- Keeps drills from sliding out of their guides when a shut drill case is tipped on its front end.
- Distances are from the case's rear wall, heights from its floor.
- Low row: ten drills, 98 to 105 mm long, points 7 mm up. The lower guide is at 75, and at least 15 mm of shank must stay behind it.
- Next row: nine drills, points 21 mm up, resting as far forward as 148.
- Both rows are up to 88 mm wide and together push with 6 N.
- On opening, all points swing up about an axis at 35.5, 22 mm up. They must not catch, even if they start in contact.
- Room: low drills pass 3.5 mm above the floor, a third row 33 mm above it; the front wall is at 177.
- The floor is flat steel sheet. 50,000 needed yearly.

A point that touches the stop starts about 15 mm below the swing axis, so its arc carries it 1 mm further forward before it comes back. An upright plate would jam it. This one leans 20° away and is over 5 mm further off at axis height.

It is a single strip of 0.6 mm DC01 steel with one bend, 90 mm wide to cover both rows and 25 mm high to catch the upper one. With the bend at 148 mm, the shortest drill stops with its point at about 150, which leaves 98 − (150 − 75) = 23 mm of shank behind the guide. The upper row's resting points clear the leaning face by 7 mm.

The 14 mm foot runs back under the drills, where 0.6 mm of sheet fits easily. It gives the electrodes room for spot-welding to the floor, and the stop is painted with the case.

The model, in CadQuery:

```python
"""Drill stop. z = 0 under its foot, y = 0 at its bend."""

from math import cos, radians, sin, tan
import cadquery as cq

T = 0.6  # sheet, and the inside radius of its bends
STOP_W = 90
STOP_H = 25
STOP_FOOT = 14
STOP_LEAN = 20

lean = radians(STOP_LEAN)
top_y, top_z = -STOP_H * tan(lean), T / 2 + STOP_H  # middle of the top edge
dy, dz = T / 2 * cos(lean), T / 2 * sin(lean)  # half the sheet, square to the lean
corner = T / 2 * tan(radians(90 - STOP_LEAN) / 2)  # sharp corners lie this far either side of y = 0

stop = (
    cq.Workplane("YZ")
    .polyline(
        [
            (STOP_FOOT, 0),
            (STOP_FOOT, T),
            (corner, T),
            (top_y + dy, top_z + dz),
            (top_y - dy, top_z - dz),
            (-corner, 0),
        ]
    )
    .close()
    .extrude(STOP_W / 2, both=True)
)

# the bend, outside and inside
stop = stop.edges("|X").edges(cq.selectors.NearestToPointSelector((0, -corner, 0))).fillet(2 * T)
stop = stop.edges("|X").edges(cq.selectors.NearestToPointSelector((0, corner, T))).fillet(T)

result = stop
```
